- Carries the magnet by which a gripper's angle sensor reads its motor shaft.
- Datum: the end of the shaft, Z back towards the motor.
- Shaft: 5 mm, stainless steel 303, which is practically non-magnetic, with a flat 2 mm from the axis, 4,500 rpm.
- Magnet: disc 6 × 2.5 mm, magnetised across. Its face must run 1 mm above a sensor whose top is at z = -4.3.
- Brake: its iron face is at z = 4, with a 9 mm bore round the shaft. Iron close to the magnet distorts the reading, so keep at least 4 mm between them.
- A circuit board surrounds the shaft from z = 0.2 to 1.8, with a 12 mm hole. It is fitted afterwards.
- The cup must come off, so that the brake can be changed, and go back to the same height.
- 500 a year.

The sensor's gap puts the magnet's face at z = -3.3. A 2.5 mm magnet and a 0.8 mm ledge fill exactly that, so the ledge stops on the shaft's end and the gap comes back by itself after each removal. The magnet then lies 4.8 mm from the brake's iron.

Brass C360 doesn't disturb the field, and turns quickly from both ends.

A short cup would wobble. The body, 10 mm across, ends 0.5 mm before the brake, and an 8 mm neck goes on into its 9 mm bore. Together they give 6.7 mm of bore on the shaft.

An M2 set screw, 3 mm long, bears on the flat and ends flush with the body, so nothing catches in the board's hole. It must be A2 stainless steel: it sits 1.5 mm from the magnet, where ordinary steel would distort the reading. The magnet is bonded in its seat; a 3.5 mm hole through the ledge lets the air out.

The model, in CadQuery:

```python
"""Magnet cup. Z = 0 is the magnet's face, so the brief's datum, the end of the shaft, is at Z = 3.3; Z runs towards the motor."""

import cadquery as cq

LEAD = 0.3  # lead-in chamfers
SLIP, BOND = 0.04, 0.05  # play on diameter: slip fits, bonded seats
SMALL_BEARING = (5, 13, 4)
SHAFT_D = SMALL_BEARING[0]
MAGNET_D, MAGNET_H = 6, 2.5
CUP_D = 10
CUP_BODY_L = 6.8
CUP_NECK_D = 8
CUP_L = 10
CUP_SCREW_Z = 5
CUP_BORE, CUP_LEDGE, CUP_VENT = SHAFT_D + SLIP / 2, 0.8, 3.5  # the ledge stops on the shaft's end

cup = (
    cq.Workplane("XY")
    .circle(CUP_D / 2)
    .extrude(CUP_BODY_L)
    .faces(">Z")
    .workplane()
    .circle(CUP_NECK_D / 2)
    .extrude(CUP_L - CUP_BODY_L)
    .faces("<Z")
    .workplane()
    .cboreHole(CUP_VENT, MAGNET_D + BOND, MAGNET_H)
    .faces(">Z")
    .workplane()
    .hole(CUP_BORE, CUP_L - MAGNET_H - CUP_LEDGE)
    .faces("<Z or >Z")
    .edges()
    .chamfer(LEAD)
)

screw_hole = cq.Workplane("YZ", origin=(0, 0, CUP_SCREW_Z)).circle(2 / 2).extrude(CUP_D)

result = cup.cut(screw_hole)
```
